A belt tensioning pulley runs on two sealed ball bearings, 15 × 35 × 11 mm, on a fixed post. One bolt clamps the inner rings along the post. Something must pass that clamping force from one inner ring to the other.

- Post diameter 14.98 mm.
- Pulley hub 36 mm long; the bearings sit flush with its two ends.
- Shoulders behind the outer rings are 13.5 mm apart. The outer rings sit outside them and must not be clamped against them.
- Inner rings measure about 21 mm over their outside; seals and hub turn beyond that, at some 4000 r/min.
- The clamping bolt is M10.
- Dusty, under a cover. 400 pieces yearly.

A plain sleeve does it, and its length is what matters. The hub's 36 mm less two 11 mm bearings leaves 14 mm. That is 0.5 mm more than the distance between the shoulders, so the bolt's force runs through the inner rings and this sleeve and never reaches the balls.

The outside is 20 mm: wide enough to bear on the rings' faces, and still inside their 21 mm, so it can't rub on a seal. The 15.3 mm bore slides over the post with 0.3 mm of play; the post centres the bearings, not the spacer.

It is turned from free-cutting steel bar, parted off and faced, so that both ends are square. Edges have a 0.4 mm chamfer, so no burr holds a ring off its seat.

The model, in OpenSCAD:

```openscad
// Jockey spacer.

$fn = 96;

B6202 = [15, 35, 11];
GROOVE_STEP = 18;

bore = B6202[0] + 0.3;
d = 20;
length = 2 * (GROOVE_STEP - B6202[2]);
edge = 0.4;

// Ring standing on z = 0, with all four rims chamfered.
module spacer(bore, d, length, edge) {
    ri = bore / 2;
    ro = d / 2;
    rotate_extrude()
        polygon([
            [ri + edge, 0],
            [ro - edge, 0],
            [ro, edge],
            [ro, length - edge],
            [ro - edge, length],
            [ri + edge, length],
            [ri, length - edge],
            [ri, edge]
        ]);
}

spacer(bore, d, length, edge);
```
